You are designing the middle bone of a robot finger; we need 1,600 a year, four per hand.

Datum: the middle joint's axis, on the finger's centre plane. "Out" is toward the tip, "back" away from the palm. At the datum, a 5 mm wide tongue of the first bone holds a fixed 2 mm pin. A 2 mm thick rod pushes or pulls with 120 N on a 2 mm pin 5.5 mm palmward and 5 mm out; that end dips into a 12 mm wide channel in the first bone.

The fingertip hinges 5.5 mm back and 24.5 mm out. It has a 4.7 mm slot, a fixed 2 mm pin and a 0.3 mm washer each side. A second 2 mm rod passes on the centre plane, from 1.3 mm back, 2.5 mm out to 0.9 mm palmward, 27.5 mm out, with a thin sensor lead beside it.

The fingertip sees 12 N from any side, 16.5 mm beyond its hinge. A soft pad goes on the palm side. Fingers stand at 19 mm pitch.

A rod and a lead must pass through, so the segment is a hollow shell, milled from 6061. It is 16.2 mm wide at the middle joint, which leaves room between fingers at 19 mm pitch.

At that joint it forks round the tongue. The 9 mm gap leaves 2 mm each side for bush flanges that locate the tongue, and the 3.6 mm cheeks hold the bushes in 3 mm bores. Two lobes carry the rod's pin, with a 2.2 mm slot between them for the rod. They are 11.4 mm wide overall, so they dip into the 12 mm channel with 0.3 mm each side.

At the far end a 4 mm blade enters the fingertip's slot, with room for both washers. It is bored 3 mm for a bush. A 12 N side load, 16.5 mm out, bends the metal beside that bore: 198 N mm / 4.8 mm³ = 41 MPa, which 6061 bears easily.

A shallow recess on the palm side seats the pad.

The part in CadQuery (millimetres):

```python
"""Second segment. The origin is on the finger's knuckle axis, in its centre plane: x runs across, y back and z out. The middle joint's axis, the brief's datum, lies at y = 3.5, z = 31."""

import math
import cadquery as cq

PIN_FAST = 1.99
PIN_BUSH_D = 3
MID_JOINT, END_JOINT = (3.5, 31), (9, 55.5)
MID_CRANK = (-2, 36)
ROD_SLOT = 1.1
EAR_R = 2.5
CHANNEL = 6
BLADE = 2
SECOND = [(28, 8.1, -3.3, 4, 12), (59, 7.8, 0, 7.5, 13.5)]


def belt(half, *circles):
    """What a belt encloses that runs anticlockwise round (y, z, radius), from x = -half to half; a negative radius is a hollow, none a corner."""
    circles = [(*c, 0)[:3] for c in circles]
    leave = [
        math.atan2(q[1] - p[1], q[0] - p[0]) - math.acos((p[2] - q[2]) / math.dist(p[:2], q[:2]))
        for p, q in zip(circles, circles[1:] + circles[:1])
    ]
    sketch = cq.Workplane("YZ", origin=(-half, 0, 0))
    for k, (y, z, r) in enumerate(circles):
        turn = (leave[k] - leave[k - 1]) % math.copysign(2 * math.pi, r)
        start, middle, end = [
            (y + r * math.cos(a), z + r * math.sin(a))
            for a in (leave[k - 1], leave[k - 1] + turn / 2, leave[k])
        ]
        sketch = sketch.lineTo(*start) if k else sketch.moveTo(*start)
        if r:
            sketch = sketch.threePointArc(middle, end)
    return sketch.close().extrude(2 * half)


def trough(front, back, front_r, back_r, z0, z1):
    return (
        cq.Workplane("XY", origin=(0, front, z0))
        .box(2 * FORK, back - front, z1 - z0, centered=(True, False, False))
        .edges("|Z and <Y").fillet(front_r)
        .edges("|Z and >Y").fillet(back_r)
    )


def section(z, w, front, mid, back, front_full, back_full):
    """A rounded section, widest at y = mid. A corner's fullness of 0.55 is an ellipse, 1 nearly square."""
    f, b = front_full, back_full
    front_y, back_y = mid + f * (front - mid), mid + b * (back - mid)
    return (
        cq.Workplane("XY", origin=(0, 0, z))
        .moveTo(-w, mid)
        .bezier([(-w, front_y), (-f * w, front), (0, front)], includeCurrent=True)
        .bezier([(f * w, front), (w, front_y), (w, mid)], includeCurrent=True)
        .bezier([(w, back_y), (b * w, back), (0, back)], includeCurrent=True)
        .bezier([(-b * w, back), (-w, back_y), (-w, mid)], includeCurrent=True)
        .close()
        .val()
    )


def limb(rows, fullness, side=0.0, front=0.0):
    """The skin of a finger segment, grown by side and front."""
    wires = [section(z, w + side, f - front, m, b, *fullness) for z, w, f, m, b in rows]
    return cq.Workplane(obj=cq.Solid.makeLoft(wires))


def cross_hole(at, d, half):
    return cq.Workplane("YZ", origin=(-half, 0, 0)).moveTo(*at).circle(d / 2).extrude(2 * half)


SECOND_FULL = (0.86, 0.74)
SECOND_PAD = [(-5, 35.5), (4.2, 35.5), (4.2, 54), (-5, 54)]
FORK = 4.5

second_side = belt(10, (*MID_JOINT, EAR_R), (15, 28.5), (15, 52.8), (9, 52.8), (-5, 51), (-5, 42), (-1.5, 40.9, -1.1))

# What lies outside the slimmer limb within a side view: it cuts the pad's recess
pad = (
    cq.Workplane("YZ", origin=(-20, 0, 0))
    .polyline(SECOND_PAD)
    .close()
    .extrude(40)
    .cut(limb(SECOND, SECOND_FULL, -0.8, -0.6))
)

lobes = belt(CHANNEL - 0.3, (1.5, 32, 3.2), (3, 39), (*MID_CRANK, 1.8)).intersect(
    cq.Workplane("XY").sphere(8.2).rotate((0, 0, 0), (0, 0, 1), 90).translate((0, 3.5, 34))
)

fork_mouth = (
    cq.Workplane("XY", origin=(0, -6, 24))
    .box(2 * FORK, 11, 10.2, centered=(True, False, False))
    .edges("|Y")
    .fillet(1.1)
)


def rod_slot(z0, z1):
    return cq.Workplane("XY", origin=(0, -6, z0)).box(2 * ROD_SLOT, 8, z1 - z0, centered=(True, False, False))


# The tongue that carries an end segment
y, z = END_JOINT
blade = belt(BLADE, (y - EAR_R + 0.1, 51), (y + EAR_R - 0.1, 51), (y, z, EAR_R - 0.1))

result = (
    limb(SECOND, SECOND_FULL)
    .intersect(second_side)
    .cut(pad)
    .union(lobes)
    .cut(trough(1.4, 10.6, 2.1, 2.6, 28, 47))
    .cut(trough(1.4, 6.6, 2.1, 1.6, 47, 56))
    .cut(fork_mouth)
    .cut(rod_slot(30, 39))
    .cut(rod_slot(47.2, 56))
    .union(blade)
    .cut(cross_hole(MID_JOINT, PIN_BUSH_D, 8.2))
    .cut(cross_hole(MID_CRANK, PIN_FAST, CHANNEL))
    .cut(cross_hole(END_JOINT, PIN_BUSH_D, BLADE))
)
```
